- Swings a toy robot's arm ±20°; on the left it also turns the head about 15° each way. 200,000 a year for both sides.
- Datum: shoulder axis; x outward from the robot's middle. Sizes in mm.
- Driving pin: polyamide, 3 across, x 22.8–25.7. It is 15.8 below the axis at mid-swing and 17.4 away at the ends.
- Arm: stub 7.4 across, with a flange at x 25.5. An O-ring, 7.1 × 1.8, sits on the stub against the flange, and needs squeezing to 1.5 radially. It slips at 50 mN·m.
- Torso rib: ends at x 21.7.
- Neck: its axis is at x 0. Two horns, 3.3 apart, stand at x 8.4, from 4.6 to 8.4 above the shoulder axis. The neck's flange reaches x 6.6. The head also slips at 50 mN·m.

Three jobs meet here: a lever for the driving pin, a cup for the ring and a finger for the neck. Acetal slides well on the polyamide pin and is stiff enough for the finger, so it is one moulding.

The lever is 2.4 mm thick with a 3.2 mm slot, open at the bottom so that it slides on the pin. The slot stays parallel past the pin's farthest point. The cup's bore is 10.4 mm, which leaves the ring 1.5 mm round the stub.

The finger stands 6.9 mm above the axis. At 20° it moves 6.9 × sin 20° = 2.4 mm, and at 8.4 mm from the neck that gives about 15° after play. It is 14.9 mm long and tapers from 3.7 to 2.95 mm. A held head puts 50 / 8.4 = 6 N on it: 80 N·mm over 5 mm³, or 16 MPa.

Front and back are symmetrical, so the same piece turned round fits the right side.

CAD program (build123d, mm):

```python
"""Shoulder crank."""

import functools
import math
from build123d import *

THIN = 1.6  # limbs, lenses and ribs
DRAFT = 0.7
FIT = 0.1  # gap at each face of a trapped piece
RUN = 0.25  # play on the diameter of a plain bearing
LEAD_IN = 0.3  # chamfer on pegs and bores
CORD, GLAND, GLAND_W = 1.8, 1.5, 2.25
NECK_BORE = 8.5
CLUTCH_BORE = 7.1
NECK_SEAT, CLUTCH_SEAT = (bore + CORD - GLAND for bore in (NECK_BORE, CLUTCH_BORE))
SHOULDER_Z = 124
HIP_Z = 74
HORN_X = 8.4
INNER_RIB = 20.1
PIN_D = 3
ROCKER_L = 34.2
ROCKER_W = 7.4
FORK_PAST = 4.8
LEVER_X, FINGER_R = (23, 25.4), 6.9  # shoulder crank, and its finger that turns the neck
CLUTCH_X, CLUTCH_R = INNER_RIB + THIN + FIT, 7
FRONT = Plane.XZ
SIDE = Plane.YZ


def post(plane, at, d, start, end, draft=DRAFT):
    """A boss, pin or hole, d across at start; with draft it grows toward end."""
    base = Plane(plane.from_local_coords((*at, start)), z_dir=plane.z_dir * math.copysign(1, end - start))
    if not draft:
        return Solid.make_cylinder(d / 2, abs(end - start), base)
    return Solid.make_cone(d / 2, d / 2 + abs(end - start) * math.tan(math.radians(draft)), abs(end - start), base)


def hole(plane, at, d, start, end, draft=0):
    """A hole with a lead-in at its mouth; with draft it narrows toward its end."""
    deep = abs(end - start)
    profile = [(0, -0.2), (d / 2 + LEAD_IN + 0.2, -0.2), (d / 2, LEAD_IN), (d / 2 - deep * math.tan(math.radians(draft)), deep), (0, deep)]
    return Plane(plane.from_local_coords((*at, start)), z_dir=plane.z_dir * math.copysign(1, end - start)) * turned(profile)


def grown(points, grow):
    """A polygon's corners, anticlockwise, with each side moved outward."""
    if sum(a[0] * b[1] - a[1] * b[0] for a, b in zip(points, points[1:] + points[:1])) < 0:
        points = points[::-1]
    corners = [Vector(*p) for p in points]
    normals = [(b - a).normalized().cross(Vector(0, 0, 1)) for a, b in zip(corners, corners[1:] + corners[:1])]
    return [p + (m + n) * (grow / (1 + m.dot(n))) for p, m, n in zip(corners, normals[-1:] + normals, normals)]


def figure(points, grow=0, radius=0, bows=()):
    """A polygon, grown outward, with rounded corners; the points named in bows are the middles of arcs."""
    corners = grown(points, grow)
    bowed = [any((p - Vector(*b)).length < 1e-6 for b in bows) for p in grown(points, 0)]
    edges = []
    for k, p in enumerate(corners):
        after, beyond = (k + 1) % len(corners), (k + 2) % len(corners)
        if not bowed[k]:
            edges.append(Edge.make_three_point_arc(p, corners[after], corners[beyond]) if bowed[after] else Edge.make_line(p, corners[after]))
    with BuildSketch() as outline:
        add(Face(Wire(edges)))
        if radius:
            fillet(outline.vertices(), radius)
    return outline.sketch


def oblong(x0, x1, y0, y1, radius=0):
    return figure([(x0, y0), (x1, y0), (x1, y1), (x0, y1)], radius=radius)


def turned(profile, axis=Axis.Z):
    """A profile of (radius, height) turned about z, or one of (x, radius) about x."""
    with BuildPart() as body:
        with BuildSketch(FRONT):
            add(figure(profile))
        revolve(axis=axis)
    return body.part


def fork(start, end):
    """A slot along x for a pin, open and flared at its end."""
    r = PIN_D / 2 + FIT
    side = [(start, r), (end - 1.2, r), (end + 1.2, r + 1.2)]
    return figure([(start - r, 0), *side, *((x, -y) for x, y in reversed(side))], bows=[(start - r, 0)])


@functools.cache
def make_shoulder_crank():
    """About the shoulder axis. Its hub is a cup round the clutch ring, which swings the arm and slips when a child forces it."""
    low, high = LEVER_X
    reach = SHOULDER_Z - HIP_Z - ROCKER_L
    with BuildPart() as crank:
        with BuildSketch(SIDE.offset(CLUTCH_X)):
            Circle(CLUTCH_R)
            SlotCenterPoint((0, FINGER_R / 2), (0, FINGER_R), 5)
        extrude(amount=high - CLUTCH_X)
        with BuildSketch(SIDE.offset(low)):
            add(oblong(-ROCKER_W / 2, ROCKER_W / 2, -reach - FORK_PAST, 0, 1))
            add(fork(reach - 0.4, reach + FORK_PAST), rotation=-90, mode=Mode.SUBTRACT)
        extrude(amount=high - low)
        add([hole(SIDE, (0, 0), CLUTCH_SEAT + 2 * GLAND, high, high + FIT - GLAND_W), post(SIDE, (0, 0), CLUTCH_SEAT + RUN, CLUTCH_X, high, 0)], mode=Mode.SUBTRACT)
        add(post(SIDE, (0, FINGER_R), PIN_D - 0.05, HORN_X - PIN_D / 2, CLUTCH_X, 1.5))
        fillet(crank.edges().group_by(Axis.X)[0], PIN_D / 2 - 0.2)
    return crank.part


result = make_shoulder_crank()
```
